A full pressure cooker needs a second, short grip opposite its long handle. Please design it; we need 100,000 a year.

Datum: x outward along the fixing screw from the bracket's face, z up.

- Bracket: a face 44 mm wide at the top, 33 mm at the bottom and 24 mm high, with 4 mm corners. Above z = 7 it steps back 1 mm. It widens by 2° a side towards the pan. A key 11 mm square, with 2 mm corners, stands out 10 mm, also with 2° of taper.
- Screw: M5 × 25 with a 10 mm washer, into a thread that ends at x = −3.5.
- Pan: 106 mm outside radius about x = −114.5, at up to 121 °C.
- Lid: its skirt passes above, down to z = 20. If the lid is set on wrongly, a lock part sweeps across at x = 20 to 24, down to z = 13.5, and must not touch.

The load is 100 N upward, 25 mm out. Bare hands hold it, with the fingers underneath. The cupboard leaves 85 mm from the bracket's face.

Bare hands beside a 121 °C wall call for phenolic. It is compression moulded, with a side core for the root, socket and screw hole.

The grip is a round ear of 45 mm radius and 30 mm height, reaching 38.5 mm from the bracket's face to a flat across its tip. Its root hides the bracket but stops 1 mm short of the pan at the nearest point.

The top is dished for the thumb. The dish is lowest, at z = 10.3, just where the lock part sweeps, and so clears it by 3 mm.

Below, two finger pockets leave a rim about 8 mm thick at its widest, a roof about 5 mm thick and a 20 mm spine. The spine holds the screw's channel, which is open downward and through the rim at its outer end, for the driver. The mouths of the pockets and the channel are rounded to 1.5 mm. With a curved underside and sharp mouths, the rim would narrow below to an edge of under 60°, just where the fingers carry the load. A flat underside and tip, and an arched ceiling in the channel, let the rounding run unbroken round each mouth. The washer seats 22.5 mm out, over nearly 12 mm of solid phenolic. The screw draws the root onto the bracket's face, and its tip stays inside the thread. The load pulls the screw with only 100 × 25 / 12 = 208 N.

The model, in FreeCAD:

```python
"""Helper handle."""

import math

import FreeCAD as App
import Part
from FreeCAD import Vector

PAN_R = 106
BRACKET_X = 114.5
BRACKET_TOP, BRACKET_BOTTOM, BRACKET_H, BRACKET_CORNER = 44, 33, 24, 4
BRACKET_STEP, BRACKET_STEP_Z = 1, 7
KEY_W, KEY_H, KEY_L, KEY_PLAY = 11, 11, 10, 0.15
SCREW_HOLE = 5.5
SCREW_SEAT = 22.5
CHANNEL_W = 12
GRIP_WALL, DRAFT = 5, 2
HELPER_R, HELPER_CENTRE, HELPER_FLAT, HELPER_H = 45, -2.5, 24, 30
HELPER_DISH = [(31, 11), (37, 10), (42.5, 6.5)]
HELPER_UNDER = [(45, -9), (43.5, -15.5), (37, -15.5)]  # runs out just below the flat underside
HELPER_TIP, HELPER_TIP_EDGE = 38.5, 4
HELPER_EDGE = 1.5  # rounds the mouths of the pockets and the channel, for bare fingers
THUMB_X, THUMB_Z, THUMB_R = 22, 10.3, 40
HELPER_SOCKET, HELPER_SPINE, HELPER_RIM = 7.5, 20, 8
FAR = 60


def drafted(core, radius, run, taper):
    """A solid along run, narrowing by taper; its outline lies a radius outside the core, which rounds the corners."""
    end_radius = radius - run.Length * math.tan(math.radians(taper))
    start = core.makeOffset2D(radius)
    end = core.makeOffset2D(end_radius).translated(run)
    return Part.makeLoft([start, end], True, True)


def bracket_outline():
    """The bracket's face, in the yz plane."""
    return Part.makePolygon(
        [
            Vector(0, -BRACKET_BOTTOM / 2, -BRACKET_H / 2),
            Vector(0, BRACKET_BOTTOM / 2, -BRACKET_H / 2),
            Vector(0, BRACKET_TOP / 2, BRACKET_H / 2),
            Vector(0, -BRACKET_TOP / 2, BRACKET_H / 2),
            Vector(0, -BRACKET_BOTTOM / 2, -BRACKET_H / 2),
        ]
    )


def behind_step(play=0):
    """All that lies behind the bracket's face, which steps back for a lip on the handle."""
    z = BRACKET_STEP_Z + play
    points = [(-FAR, -FAR), (0, -FAR), (0, z), (-BRACKET_STEP, z), (-BRACKET_STEP, FAR), (-FAR, FAR), (-FAR, -FAR)]
    outline = Part.makePolygon([Vector(px, -FAR, pz) for px, pz in points])
    return Part.Face(outline).extrude(Vector(0, 2 * FAR, 0))


def key(play=0):
    """The square key that a handle slides over, tapering along x."""
    corner = 2
    x = KEY_L + 4 * play
    y = KEY_W / 2 + play - corner
    z = KEY_H / 2 + play - corner
    core = Part.makePolygon(
        [Vector(x, -y, -z), Vector(x, y, -z), Vector(x, y, z), Vector(x, -y, z), Vector(x, -y, -z)]
    )
    return drafted(core, corner, Vector(-(KEY_L + BRACKET_X - PAN_R + 1), 0, 0), -DRAFT)


def screw_channel(length):
    """Open below and through the ear's rim, for the screw's head and the driver; its inner end is the screw's seat."""
    side, foot = CHANNEL_W / 2, -HELPER_H / 2 - 1
    lean = 0.17  # gives the sides 0.6 degrees of draft; the turn at the end gives the seat as much
    drop = side * lean / -foot  # puts the arc's centre where the arc runs smoothly into the leaning sides
    top = math.hypot(side, drop) - drop
    right_foot = Vector(SCREW_SEAT, side + lean, foot)
    right = Vector(SCREW_SEAT, side, 0)
    left = Vector(SCREW_SEAT, -side, 0)
    left_foot = Vector(SCREW_SEAT, -side - lean, foot)
    outline = Part.Wire(
        [
            Part.LineSegment(right_foot, right).toShape(),
            Part.Arc(right, Vector(SCREW_SEAT, 0, top), left).toShape(),
            Part.LineSegment(left, left_foot).toShape(),
            Part.LineSegment(left_foot, right_foot).toShape(),
        ]
    )
    channel = Part.Face(outline).extrude(Vector(length - SCREW_SEAT, 0, 0))
    seat_edges = [
        e for e in channel.Edges if e.BoundBox.XMax < SCREW_SEAT + 0.1 and e.BoundBox.ZMax > foot + 1
    ]
    channel = channel.makeFillet(0.8, seat_edges)
    return channel.rotated(Vector(SCREW_SEAT, 0, 0), Vector(0, 1, 0), 0.6)


def key_socket():
    screw = Part.makeCylinder(SCREW_HOLE / 2, SCREW_SEAT + 1, Vector(0, 0, 0), Vector(1, 0, 0))
    return key(KEY_PLAY).fuse(screw)


def helper_body():
    """A round ear with a raised rim, dished for the thumb; the lock's tongue passes over the dish untouched."""
    axis_top = Vector(0, 0, HELPER_H / 2)
    top = Vector(HELPER_FLAT, 0, HELPER_H / 2)
    rim = Vector(HELPER_R, 0, 0)
    under = [Vector(x, 0, z) for x, z in HELPER_UNDER]
    axis_bottom = Vector(0, 0, HELPER_UNDER[-1][1])

    dish = Part.BSplineCurve()
    dish.interpolate(
        Points=[top] + [Vector(x, 0, z) for x, z in HELPER_DISH] + [rim],
        InitialTangent=Vector(1, 0, -0.6).normalize(),
        FinalTangent=Vector(0, 0, -1),
    )
    belly = Part.BezierCurve()
    belly.setPoles([rim] + under)
    profile = Part.Wire(
        [
            Part.LineSegment(axis_top, top).toShape(),
            dish.toShape(),
            belly.toShape(),
            Part.LineSegment(under[-1], axis_bottom).toShape(),
            Part.LineSegment(axis_bottom, axis_top).toShape(),
        ]
    )
    ear = Part.Face(profile).revolve(Vector(0, 0, 0), Vector(0, 0, 1), 360)
    ear = ear.rotated(Vector(0, 0, 0), Vector(0, 0, 1), 180).translated(Vector(HELPER_CENTRE, 0, 0))
    thumb = Part.makeCylinder(
        THUMB_R, 2 * HELPER_R, Vector(THUMB_X, -HELPER_R, THUMB_Z + THUMB_R), Vector(0, 1, 0)
    )
    return ear.cut(thumb)


def helper_blank():
    """A block with the ear's flat underside and flat tip, in which the mouths are rounded before the ear is cut from it."""
    block = Part.makeBox(
        2 * FAR, 2 * FAR, 2 * HELPER_H, Vector(HELPER_TIP - 2 * FAR, -FAR, -HELPER_H / 2)
    )
    tip_edges = [
        e
        for e in block.Edges
        if e.BoundBox.XMin > HELPER_TIP - 0.1 and e.BoundBox.ZMax < -HELPER_H / 2 + 0.1
    ]
    return block.makeFillet(HELPER_TIP_EDGE, tip_edges)


def helper_hollow():
    """A finger pocket on each side of the screw's channel."""
    corner = 4
    r = HELPER_R - HELPER_RIM - corner
    x = GRIP_WALL + corner
    y = HELPER_SPINE / 2 + corner
    z = -HELPER_H / 2 - 1
    inner = Vector(x, y, z)
    tip = Vector(HELPER_CENTRE + math.sqrt(r**2 - y**2), y, z)
    middle = Vector(HELPER_CENTRE + r * math.sqrt(0.5), r * math.sqrt(0.5), z)
    outer = Vector(x, math.sqrt(r**2 - (x - HELPER_CENTRE) ** 2), z)
    core = Part.Wire(
        [
            Part.LineSegment(inner, tip).toShape(),
            Part.Arc(tip, middle, outer).toShape(),
            Part.LineSegment(outer, inner).toShape(),
        ]
    )
    pocket = drafted(core, corner, Vector(0, 0, HELPER_H), DRAFT)
    pocket = pocket.common(helper_body().translated(Vector(0, 0, -GRIP_WALL)))
    other_pocket = pocket.mirror(Vector(0, 0, 0), Vector(0, 1, 0))
    return pocket.multiFuse([other_pocket, screw_channel(HELPER_R + 5)])


def helper_root():
    """Room for the pan's wall, the bracket and its key."""
    core = bracket_outline().makeOffset2D(-BRACKET_CORNER)
    bracket = drafted(core, BRACKET_CORNER + 0.5, Vector(-(HELPER_SOCKET + 1), 0, 0), -DRAFT)
    wall = Part.makeBox(
        2 * HELPER_R,
        4 * HELPER_R,
        4 * HELPER_H,
        Vector(-HELPER_SOCKET - 2 * HELPER_R, -2 * HELPER_R, -2 * HELPER_H),
    )
    return wall.fuse(bracket).common(behind_step(2 * KEY_PLAY)).fuse(key_socket()).removeSplitter()


result = helper_blank().cut(helper_hollow())
for x, y in [(SCREW_SEAT, 0), (GRIP_WALL, HELPER_R / 2), (GRIP_WALL, -HELPER_R / 2)]:
    # From this one edge the rounding runs on round the whole mouth
    point = Vector(x, y, -HELPER_H / 2)
    edge = min(result.Edges, key=lambda e: e.CenterOfMass.distanceToPoint(point))
    result = result.makeFillet(HELPER_EDGE, [edge])
result = result.common(helper_body()).cut(helper_root()).removeSplitter()
Part.show(result)
```
